- Two spring balancers help hold up a robot's arm. This is the body of one: it encloses the springs and joins the foot to the cap they push against.
- Datum: the lower pivot, with z along the balancer.
- The foot's seat is at z = 89 mm and the cap's at z = 632 mm; both end pieces are turned to suit this part.
- The largest spring and the piston that slides with it are 176 mm across.
- At full swing the robot's frame comes within about 100 mm of the balancer's axis.
- The springs push the cap away from the foot with up to 8.3 kN, rising and falling at every stroke.
- Spray, dust and knocks outside; greased springs inside.
- 800 a year, two to a robot.

This body is a plain tension member with a round room inside, so a length of drawn steel tube does the whole job. A bore of 180 mm leaves the 176 mm spring and piston 2 mm all round. With a wall of 5 mm the outside is 190 mm, which stays about 5 mm clear of the frame.

Stress does not set the wall: 8.3 kN over π × 185 × 5 = 2,900 mm² is only 3 MPa. The 5 mm are there for welding to foot and cap and for standing knocks without a dent that would catch the spring. S355 welds without preheating at this thickness.

The tube is sawn to 543 mm, with square ends that meet the two seats. It has no holes or machined steps, which keeps 800 a year cheap. Paint goes on after welding.

CAD program (CadQuery, mm):

```python
"""Balancer shell."""

import cadquery as cq

SHELL_D, SHELL_WALL, SHELL_FOOT, SHELL_TOP = 190, 5, 89, 632
SHELL_BORE = SHELL_D - 2 * SHELL_WALL

result = (
    cq.Workplane("XY", origin=(0, 0, SHELL_FOOT))
    .circle(SHELL_D / 2)
    .circle(SHELL_BORE / 2)
    .extrude(SHELL_TOP - SHELL_FOOT)
)
```
